At a robot's elbow the cable harness ends and splits into motor leads and gripper connections. We need something to hold that end and present the gripper's connectors.

The elbow casting offers a boss with a top face and a right face at right angles. Measure from their corner, at the boss's front edge. M6 threads lie in the top face 30 and 142 mm to the left, and in the right face 44 mm down, all 13 mm back. The harness arrives from behind and ends in a rubber grommet, 54 × 56 mm and 32 mm deep, to be bonded on 187 mm left and 32 mm down.

Fit two panel sockets (52 × 20 mm through the panel, M4 screws 80 mm apart, 12 mm deep behind) and two M14 air unions. Twelve motor leads, up to 13 mm thick, must get out toward the casting without sharp bends. 300 a year.

The leads need a way out more than the connectors need a closed case, so this is a front panel with two flanges and open sides. It is 2 mm S235 sheet, laser-cut, bent and powder-coated; it carries only plugs and the harness's end.

The panel measures 213 × 94 mm and leaves 50 mm between itself and the boss. That clears the 32 mm grommet and gives the leads room to turn. The two flanges, 80 mm high, lie over the boss's top and right faces and overlap them by 28 mm, with three 6.6 mm holes for the M6 screws. Two faces at right angles hold the box without a third flange. The flanges stop 2 mm short of their common corner, so each bends freely. Three of the leads pass the right flange's lower edge, and the bare cut sheet could chafe them. So a bought 44 mm self-gripping edge protector strip for 2 mm sheet is clipped onto that edge, between panel and boss, before the leads are laid in. The edge runs straight for 48 mm there, which leaves 2 mm free at each end of the strip.

Each socket has a 22 × 54 mm window and two 4.5 mm holes. The air unions have 14.5 mm holes to the right of them. The left end stays plain for the grommet.

CAD program (build123d, mm):

```python
"""Connector box.

Seen from the front, x points left, y up and z back toward the boss.
The origin lies in the panel's front face; the boss's corner is at (-50, 56, 52).
"""

from collections import namedtuple
from build123d import *

X = Vector(1, 0, 0)
Z = Vector(0, 0, 1)
CLEARANCE = {4: 4.5, 5: 5.5, 6: 6.6, 8: 9, 10: 11, 12: 13.5, 16: 17.5, 20: 24}
SUBTRACT = Mode.SUBTRACT


def at(point, out=Z, along=None):
    """A place on a face: its z points out of the face."""
    return Location(Plane(point, x_dir=along or (X if abs(Vector(out).Z) > 0.99 else Z), z_dir=out))


def within(frame, places, z=0):
    return [frame * Pos(0, 0, z) * p for p in places]


def outline(points, r=0):
    """A polygon with its corners rounded to r, or to a corner's own third figure."""
    face = Face(Wire.make_polygon([p[:2] for p in points]))
    for p in points:
        if radius := p[2] if len(p) > 2 else r:
            face = face.fillet_2d(radius, [face.vertices().sort_by_distance(p[:2])[0]])
    return face if face.normal_at().Z > 0 else -face


def oblong(x0, x1, y0, y1, r=0):
    return outline([(x0, y0), (x1, y0), (x1, y1), (x0, y1)], r)


def slab(face, z0, z1, places=(Pos(),), edge=0, draft=0, mode=Mode.ADD):
    """Extrudes an outline from z0 to z1 at each place, with its two rims rounded to edge."""
    with BuildPart(mode=Mode.PRIVATE) as piece:
        extrude(Pos(0, 0, z0) * face, z1 - z0, dir=Z, taper=draft)
        if edge:
            ends = piece.faces().filter_by(Plane.XY)
            fillet(ends.edges(), edge)
    add([p * piece.part for p in places], mode=mode)


def rod(d, z0, z1, places=(Pos(),), mode=Mode.ADD):
    add([p * Solid.make_cylinder(d / 2, z1 - z0, Plane.XY.offset(z0)) for p in places], mode=mode)


Sheet = namedtuple("Sheet", "thick outline holes flanges windows taps", defaults=[(), (), ()])
Flange = namedtuple("Flange", "start end high holes", defaults=[()])  # along the outline, anticlockwise; holes: (along, height, diameter, tapped)


def flange_place(sheet, flange, along, height):
    """A place on a flange's outer face."""
    run = (Vector(flange.end) - Vector(flange.start)).normalized()
    out = run.cross(Z)
    return at(Vector(flange.start) + run * along + out * 2 * sheet.thick + Z * height, out)


def hole_list(places, d):
    return [(p.position.X, p.position.Y, d) for p in places]


Connector = namedtuple("Connector", "long wide high")
TOOL_CONNECTOR = Connector(66, 34, 52)


def connector_screws(c):
    return [Pos(a * (c.long / 2 + 7), 0) for a in (1, -1)]


TOOL_PORTS = [Pos(u, 8) * Rot(0, 0, 90) for u in (44, 90)]
AIR_PORTS = [Pos(u, -16) for u in (-28, 4)]
# A bought protector strip is clipped onto the right flange's lower edge, from z = 6 to 50
CONNECTOR_BOX = Sheet(2, [(-48, -40, 0), (165, -40, 6), (165, 54, 6), (-48, 54, 0)], hole_list(AIR_PORTS, 14.5) + [h for p in TOOL_PORTS for h in hole_list(within(p, connector_screws(TOOL_CONNECTOR)), CLEARANCE[4])],
                      [Flange((110, 54), (-46, 54), 80, [(18, 65, CLEARANCE[6], False), (130, 65, CLEARANCE[6], False)]), Flange((-48, 52), (-48, -38), 80, [(40, 65, CLEARANCE[6], False)])],
                      [(p.position.X - 11, p.position.X + 11, -19, 35, 3) for p in TOOL_PORTS])
sheet = CONNECTOR_BOX

t = sheet.thick
with BuildPart() as piece:
    slab(outline(sheet.outline), 0, t)
    for flange in sheet.flanges:
        run = Vector(flange.end) - Vector(flange.start)
        section = outline([(0, 0), (2 * t, 0, 2 * t - 0.01), (2 * t, flange.high), (t, flange.high), (t, t, t - 0.01), (0, t)])
        slab(section, 0, run.length, [Location(Plane(flange.end, x_dir=run.cross(Z), z_dir=-run))])
        for along, height, d, _ in flange.holes:
            rod(d, -t - 0.5, 0.5, [flange_place(sheet, flange, along, height)], SUBTRACT)
    for x, y, d in [*sheet.holes, *sheet.taps]:
        rod(d, 0, t, [Pos(x, y)], SUBTRACT)
    for window in sheet.windows:
        slab(oblong(*window), 0, t, mode=SUBTRACT)

result = piece.part
```
